In the nose of a camera drone, this left-hand piece carries one side of a tilting 16 g camera in a soft bush, and joins the bottom plate to the parts above. From the aircraft's centre plane (x), its origin (y aft) and the floor (z): M3 screws enter at x 14.2, y −77.5, from the plate at z 10 and from a mount flange at z 37.5, each reaching up to 6 mm in. The camera's side lies at x 10, its pivot at y −88.8, z 34.8, and a second screw swings 16 mm below that, from y −82.9 to −96.4. A transmitter fills the space aft of y −74 up to z 33.5, and the plate under it, from z 15 to 18, reaches forward to y −74.2. The flange runs aft to y −54 and needs support; behind it the top plate's underside is at z 40. A soft guard is held under the chin by an M2 screw. The load is 5 N from above, and the nose hits first in a crash; 2,000 a year.

A crash on the nose sets the material: 7075, milled from plate as a flat profile 6 mm thick, from x 11 to 17. All its main features can be cut from the side.

One large window takes the soft bush and leaves both camera screws free over the whole swing. The frame round it is 3 to 3.5 mm wide. Behind the window a post 6 mm wide carries the two M3 threads, 7 mm deep in 9.5 mm holes. The thinnest wall beside them is 1.2 mm, with 0.8 mm left to the transmitter and 0.6 mm to the plate under it.

From the post a rail runs aft at z 34.3, 0.8 mm above the transmitter, under the mount flange, and rises behind it to the top plate at z 40. Towards the nose the outer face slopes in from x 17 to 14. The chin has a hole for the guard's M2 screw. The outer edges of the nose, the window, the post's back and the rail's underside have 0.5 mm bevels.

The model, in CadQuery:

```python
"""Left cheek."""

import math
import cadquery as cq

BOTTOM_T = 2
ARM_T = 5
CENTRE_T = 3
TOP_T = 2
HEADROOM = 22
Z_BOTTOM = 8
Z_ARM = Z_BOTTOM + BOTTOM_T
Z_MOTOR = Z_ARM + ARM_T
Z_DECK = Z_MOTOR + CENTRE_T
Z_TOP = Z_DECK + HEADROOM
Z_ROOF = Z_TOP + TOP_T
NOSE_SCREW = (14.2, -77.5)
CHEEK_IN, CHEEK_OUT, CHEEK_NOSE_X, CHEEK_CREASE_Y = 11, 17, 14, -80
CHEEK_POST_Y, CHEEK_R, CHEEK_BEVEL, CHEEK_THREAD, CHEEK_DRILL = -74.8, 1.1, 0.5, 7, 9.5
Z_MOUNT, Z_RAIL = 37.5, 34.3
NOSE_TIP, CHIN_FRONT, CHIN_BACK = (-108.6, 29.6), (-104.8, 18.3), (-91, Z_ARM)
CHEEK_SIDE = [(-81, Z_ROOF), (-99.8, Z_ROOF), NOSE_TIP, CHIN_FRONT, CHIN_BACK, (CHEEK_POST_Y, Z_ARM), (CHEEK_POST_Y, Z_RAIL), (-44.7, Z_RAIL),
              (-41.9, Z_TOP), (-53.8, Z_TOP), (-53.8, Z_MOUNT), (-81, Z_MOUNT)]
CHEEK_WINDOW = [(-85.5, 39), (-97.7, 39), (-105.2, 28.9), (-101.8, 20), (-90.5, 13.5), (-85, 13.5), (-80.8, 18.5), (-80.8, 31.5)]
CHEEK_SLOPE = (CHEEK_OUT - CHEEK_NOSE_X) / (CHEEK_CREASE_Y - NOSE_TIP[0])
CHIN_ANGLE = math.degrees(math.atan2(CHIN_BACK[1] - CHIN_FRONT[1], CHIN_BACK[0] - CHIN_FRONT[0]))
CHIN = cq.Location((0, *CHIN_FRONT), (1, 0, 0), CHIN_ANGLE)
CHIN_SCREW = (13.1, 8)


def drill_point(d):
    return d / 2 / math.tan(math.radians(59))


def tapped_hole(d, pitch, thread, drilled):
    """A blind tapped hole that enters at z = 0 and runs to -z."""
    core = d - pitch
    return (
        cq.Workplane("XZ")
        .polyline([(0, 0), (d / 2, 0), (d / 2, -thread), (core / 2, -thread), (core / 2, -drilled), (0, -drilled - drill_point(core))])
        .close()
        .revolve(360, (0, 0, 0), (0, 1, 0))
    )


def side_plate(points):
    return (
        cq.Workplane("YZ", origin=(CHEEK_IN, 0, 0))
        .polyline(points)
        .close()
        .extrude(CHEEK_OUT - CHEEK_IN)
    )


def make_left_cheek():
    inner = [CHEEK_SIDE[k] for k in (6, 10, 11)]
    window = side_plate(CHEEK_WINDOW).edges("|X").fillet(CHEEK_R + 0.5)
    cheek = (
        side_plate(CHEEK_SIDE)
        .edges("|X")
        .filter(lambda e: any(math.dist((e.Center().y, e.Center().z), p) < 0.01 for p in inner))
        .fillet(CHEEK_R)
        .cut(window)
    )

    # the outer side slants inwards from the crease to the nose
    y_front, y_back = CHEEK_CREASE_Y - 40, CHEEK_CREASE_Y + 10
    slant = (
        cq.Workplane("XY")
        .polyline([
            (CHEEK_OUT - 40 * CHEEK_SLOPE, y_front),
            (CHEEK_OUT + 13, y_front),
            (CHEEK_OUT + 13, y_back),
            (CHEEK_OUT + 10 * CHEEK_SLOPE, y_back),
        ])
        .close()
        .extrude(Z_ROOF + 10)
    )
    cheek = cheek.cut(slant)

    face = cheek.faces(cq.selectors.ParallelDirSelector(cq.Vector(1, -CHEEK_SLOPE, 0))).val()
    brow = [e for e in face.outerWire().Edges() if e.Center().y < -85 and e.Center().z > CHIN_FRONT[1]]
    flank = cheek.faces(">X").val()
    rail = [e for e in flank.Edges() if e.Center().y > CHEEK_POST_Y - 0.1 and e.Center().z < Z_RAIL + 0.1]
    cheek = cheek.newObject(brow + rail + face.innerWires()[0].Edges()).chamfer(CHEEK_BEVEL)

    screw = tapped_hole(3, 0.5, CHEEK_THREAD, CHEEK_DRILL)
    chin_hole = cq.Workplane(cq.Plane(CHIN * cq.Location((*CHIN_SCREW, 0)))).circle(1).extrude(5)
    return (
        cheek
        .cut(screw.translate((*NOSE_SCREW, Z_MOUNT)))
        .cut(screw.rotate((0, 0, 0), (1, 0, 0), 180).translate((*NOSE_SCREW, Z_ARM)))
        .cut(chin_hole)
    )


result = make_left_cheek()
```
